Left ear of a toy robot: a disc with a fin that points up and back, and a lit ring in it. Fins get pulled, so allow 10 N at the tip in any direction.

Datum: the ear's axis, and the outer face of its round lamp board, inside the head. Heights run outward; angles go from straight back, upward.

- Head: a round window, 43.2 mm across, with notches for 4.6 mm bosses at radius 22.9, at 41.4° and opposite. At radius 24.8 its curved side lies at heights 4.05, 3.85, 4.5 and 4.25, at 16°, 131°, 196° and 311°.
- Lamp board: takes a 2.2 mm screw at each notch. Its lobes reach behind the head's wall and bear on two ribs there beside each notch, which end at height 0.
- Light ring: a disc of 19.85 radius, from 4.9 to 6.1 high, with two arcs on it, radius 17.4 and 4.4 wide, parted by 3.4 mm gaps at 41.4° and opposite. Its gate leaves a stub of up to 0.7 mm on the disc's edge, in line with a gap.
- Fin: up to 70 mm from the axis.

100,000 a year.

The fin is a lever, so it decides the shape. It reaches 62.4 mm from the axis and is solid, 3.6 mm thick and 28 wide. At the disc's edge 10 N makes 360 N mm, about 6 MPa, which is modest for ABS.

The load then has to reach the head. A tube of 43 mm diameter fits the window and takes sideways pushes. Two screw bosses on the rim sit in the notches and stop the ear from turning. One stands right under the fin's root. An outward pull tips the ear about the line through its rests on the head at 196° and 311°, which crosses the fin's line 15.7 mm beyond the axis, and so puts about 10 × 78/39 = 20 N on that boss. The lamp board's lobes hold that from behind the wall.

The head's side is curved, so four small pads meet it at the four given heights and the ear can't rock.

Two slots, 4.6 mm wide, let the arcs show. The bridges between them lie in line with the fin, and a rib under them keeps the light ring down. The ear is one moulding, parted at its back.

The part in CadQuery (millimetres):

```python
"""Ear left. x points straight back, y up and z outward. z = 0 is the middle of the head; the datum, the lamp board's outer face, lies at z = 37.5."""

from math import cos, degrees, radians, sin, sqrt, tan
import cadquery as cq

WALL, RIB, DRAFT, PLAY = 1.6, 1.1, 0.7, 0.1
PIN_DRAFT = 0.55
SMALL_PILOT = 1.75
SMALL_BOSS = 4.6
HEAD_HALF = 42.3
GATE_ROOM = 0.7
EAR_R = 26.4
EAR_BACK = 42.2
EAR_RIM = 46.5
EAR_STEP_R = 22.5
EAR_STEP = 47.2
EAR_OUT = 48.8
FIN_R, FIN_L, FIN_ANGLE, FIN_OUT = 14.1, 48.3, 41.4, 45.8
GLOW_R, GLOW_WIDTH, GLOW_BRIDGE = 17.4, 4.4, 3.4
EAR_SCREW_R = 22.9
EAR_SEAT = 37.5
EAR_TUBE_R = 21.5
EAR_TUBE_WALL = 1.4
GLOW_THICK = 1.2
EAR_PAD_R, EAR_PADS = 24.8, {16: 41.55, 131: 41.35, 196: 42, 311: 41.75}  # at each angle, the height of the head's side


def slope(angle):
    return tan(radians(angle))


def polar(r, angle):
    return r * cos(radians(angle)), r * sin(radians(angle))


def level(z):
    """A workplane at the height z, with its x axis along the fin."""
    return cq.Workplane(cq.Plane(origin=(0, 0, z), xDir=(*polar(1, FIN_ANGLE), 0), normal=(0, 0, 1)))


def cone(at, d, z0, z1, draft=DRAFT):
    """A round body that is d across at z1 and widens toward z0."""
    high = abs(z1 - z0)
    way = 1 if z1 > z0 else -1
    return cq.Solid.makeCone(d / 2 + high * slope(draft), d / 2, high, cq.Vector(*at, z0), cq.Vector(0, 0, way))


def stadium(x, length, d, root, tip, draft=DRAFT):
    """A bar with round ends along the fin, centred at x, from the height root to the height tip, toward which it narrows."""
    narrow = 2 * abs(tip - root) * slope(draft)
    return (
        level(root)
        .center(x, 0)
        .slot2D(length, d)
        .workplane(offset=tip - root)
        .slot2D(length - narrow, d - narrow)
        .loft(ruled=True)
    )


def crown(r, rim, top):
    """The arc of a spherical cap, from its rim to the axis."""
    ball = (r * r + (top - rim) ** 2) / (2 * (top - rim))
    return [(r / 2, top - ball + sqrt(ball * ball - r * r / 4)), (0, top)]


GLOW_BACK = HEAD_HALF + PLAY
GLOW_DISC_R = EAR_TUBE_R - EAR_TUBE_WALL - 0.25


def ear_dome():
    r, rim, step = EAR_R, EAR_RIM, EAR_STEP_R - 0.4
    return (
        cq.Workplane("XZ")
        .moveTo(0, EAR_BACK)
        .lineTo(r, EAR_BACK)
        .lineTo(r - 0.1, rim - 1.8)
        .threePointArc((r - 0.7, rim - 0.55), (r - 2, rim))
        .lineTo(EAR_STEP_R, rim + 0.2)
        .lineTo(step, EAR_STEP)
        .threePointArc(*crown(step, EAR_STEP, EAR_OUT))
        .close()
        .revolve(360, (0, 0, 0), (0, 1, 0))
    )


def ear_room(wall):
    """It leaves a stout rim, which carries the fin"""
    r, rim = EAR_STEP_R + 2.2 - wall, EAR_RIM - wall
    return (
        cq.Workplane("XZ")
        .moveTo(0, EAR_BACK)
        .lineTo(r, EAR_BACK)
        .lineTo(r - 0.2, rim)
        .threePointArc(*crown(r - 0.2, rim, EAR_OUT - wall))
        .close()
        .revolve(360, (0, 0, 0), (0, 1, 0))
    )


def glow_arc(grow, turn):
    """One half of the light ring's opening, from the angle turn past the fin."""
    gap = degrees((GLOW_BRIDGE - 2 * grow) / GLOW_R)
    start, middle, end = turn + gap / 2, turn + 90, turn + 180 - gap / 2
    outer, inner = (GLOW_R + w * (GLOW_WIDTH / 2 + grow) for w in (1, -1))
    return (
        level(EAR_BACK)
        .moveTo(*polar(outer, start))
        .threePointArc(polar(outer, middle), polar(outer, end))
        .lineTo(*polar(inner, end))
        .threePointArc(polar(inner, middle), polar(inner, start))
        .close()
        .extrude(EAR_OUT - EAR_BACK)
    )


def make_ear_left():
    """A tube behind the rim seats in the head and carries the fin; the screws stand on the rim, one under the fin's root."""
    bosses = [polar(EAR_SCREW_R, FIN_ANGLE + a) for a in (0, 180)]

    fin = stadium(FIN_L / 2, FIN_L + 2 * FIN_R, 2 * FIN_R, EAR_BACK, FIN_OUT, 2).faces(">Z").edges().fillet(1.8)
    ear = ear_dome().union(fin).cut(ear_room(1.4))

    inner, root = EAR_TUBE_R - EAR_TUBE_WALL, EAR_RIM - 0.3
    tube = (
        cq.Workplane("XZ")
        .polyline([(inner, EAR_SEAT), (EAR_TUBE_R, EAR_SEAT), (EAR_TUBE_R + 0.1, root), (inner - 0.1, root)])
        .close()
        .revolve(360, (0, 0, 0), (0, 1, 0))
        .rotate((0, 0, 0), (0, 0, 1), FIN_ANGLE)
    )
    ear = ear.union(tube)

    # under both bridges; it holds the light ring down
    rib = stadium(0, 2 * (EAR_TUBE_R - 1) + RIB, RIB, EAR_OUT, GLOW_BACK + GLOW_THICK)
    ear = ear.union(rib.intersect(ear_room(0.7)))

    # for the stub of the light ring's gate, either way round
    length, width, corner = 2 * (GLOW_DISC_R + GATE_ROOM), 3.4, 0.6
    depth = GLOW_BACK + GLOW_THICK - PLAY - EAR_SEAT
    narrow = depth * slope(DRAFT)
    mouth = cq.Sketch().rect(length, width).vertices().fillet(corner)
    floor = cq.Sketch().rect(length - 2 * narrow, width - 2 * narrow).vertices().fillet(corner - narrow)
    relief = level(EAR_SEAT).placeSketch(mouth, floor.moved(cq.Location((0, 0, depth)))).loft(ruled=True)
    ear = ear.cut(relief)

    for turn in (0, 180):
        ear = ear.cut(glow_arc(PLAY, turn))

    for angle, side in EAR_PADS.items():
        ear = ear.union(cq.Workplane(obj=cone(polar(EAR_PAD_R, angle), 2.4, EAR_BACK + 0.3, side, 5)))

    # Bosses for thread-forming screws: the pilot is SMALL_PILOT across halfway down the thread, with a lead-in.
    pilot_floor = EAR_RIM - WALL
    pilot = SMALL_PILOT - 2 * (pilot_floor - EAR_SEAT - 3) * slope(PIN_DRAFT)
    for at in bosses:
        ear = ear.union(cq.Workplane(obj=cone(at, SMALL_BOSS, root, EAR_SEAT)))
    for at in bosses:
        ear = ear.cut(cq.Workplane(obj=cone(at, pilot, EAR_SEAT, pilot_floor, PIN_DRAFT)))
        ear = ear.cut(cq.Workplane(obj=cone(at, SMALL_PILOT - 0.2, EAR_SEAT, EAR_SEAT + 0.6, 30)))
    return ear


result = make_ear_left()
```
